- Four of these carry the removable canopy of a model helicopter, so 4,000 are needed a year.
- The post stands square on the outer face of a 2 mm frame plate (z = 0), over a 3.4 mm hole that can be reached from inside.
- The canopy has a rubber grommet with a 5 mm bore, which lies from z = 17.2 to 22.3 mm.
- The pilot pushes the canopy on and pulls it off by hand at every battery change, without looking at the post.
- It must stay on in aerobatics and in the motor's vibration.

The grommet has to find the post, snap over it and let go again, so the outer end does most of the work. A long cone starts 1.6 mm across and opens to a 5.6 mm head. The head is 0.6 mm larger than the grommet's bore.

Behind it a ramp of about 23 degrees leads down to a 5 mm neck, so a firm pull releases the canopy. The neck is 5.5 mm long and holds the 5.1 mm grommet with 0.4 mm of play.

The body is 7 mm in diameter. It gives the grommet a shoulder at z = 17 and a broad foot on the plate. A hole tapped M3, 10 mm deep, takes one screw from inside the frame.

The whole shape is round, so it is turned from 6061-T6 bar in two chuckings and anodised.

CAD program (OpenSCAD, mm):

```openscad
// Canopy post.

$fn = 96;

TAPPED = 9;
INSIDE = 28;
PLATE = 2;
OUTSIDE = INSIDE + PLATE;
CANOPY_SIDE = 50.5;
GROMMET_BORE = 5;
POST_L = CANOPY_SIDE - OUTSIDE;
POST = [
    [0, 0],
    [3.5, 0],
    [3.5, POST_L - 3.5],
    [GROMMET_BORE / 2, POST_L - 3.5],
    [GROMMET_BORE / 2, POST_L + 2],
    [2.8, POST_L + 2.7],
    [2.8, POST_L + 3.5],
    [1.5, POST_L + 8],
    [0.8, POST_L + 8.7],
    [0, POST_L + 8.7]
];
eps = 0.01;

module post() {
    rotate_extrude()
        polygon(POST);
}

module bore() {
    translate([0, 0, -eps])
        cylinder(d = 3, h = TAPPED + 1 + eps);
}

difference() {
    post();
    bore();
}
```
